Two winch eyes haul an underwater vehicle onto its cradle. Each screws through the loose outer skin into an aluminium beam of the frame. A distance piece must carry the eye's load past the skin. Heights are from the beam's outer face.

- The skin's outer face lies 18.5 mm up. The eye must not clamp it.
- The skin has a 47 mm hole here, and slides up to 3.5 mm either way as it warms.
- The eye is stainless 316, with an M20 shank and a flat seat 40 mm across.
- The line pulls 10.8 kN along the hull, 36 mm above the eye's seat.
- Sea water; the frame carries zinc anodes.
- Number needed: 40 a year.

The piece is a plain ring, clamped between eye and beam. At 19 mm long it lifts the eye's seat 0.5 mm above the skin's outer face, so that eye and line stay clear of the skin.

Its outside is 40 mm. That matches the eye's seat, and leaves 3.5 mm all round in the skin's hole, just what the skin needs to slide. A thicker ring would be pushed by the skin.

The pull tips the eye with 10.8 kN × 55 mm = 594 N m. If only a third of the ring's 910 mm² bears it, the middle of that third lies 13 mm from the axis. The force there is 594 N m / 13 mm = 46 kN, which makes 150 MPa, about three quarters of the 205 MPa at which 316 yields. The 21 mm bore clears the M20 shank.

It is of 316 like the eye, so these two form no corrosion couple; the zinc looks after the frame. Turned, drilled, parted off and passivated.

The model, in FreeCAD:

```python
"""Eye sleeve."""

import FreeCAD as App
import Part
from FreeCAD import Vector

WINCH_EYE_SEAT = 40
HAUL_THREAD = 20

CLEARANCE = {3: 3.4, 4: 4.5, 5: 5.5, 6: 6.6, 8: 9, 10: 11, 12: 13, 16: 17, 20: 21}

SLEEVE_L = 19

outside = Part.makeCylinder(WINCH_EYE_SEAT / 2, SLEEVE_L)
bore = Part.makeCylinder(CLEARANCE[HAUL_THREAD] / 2, SLEEVE_L + 2, Vector(0, 0, -1))

result = outside.cut(bore)
Part.show(result)
```
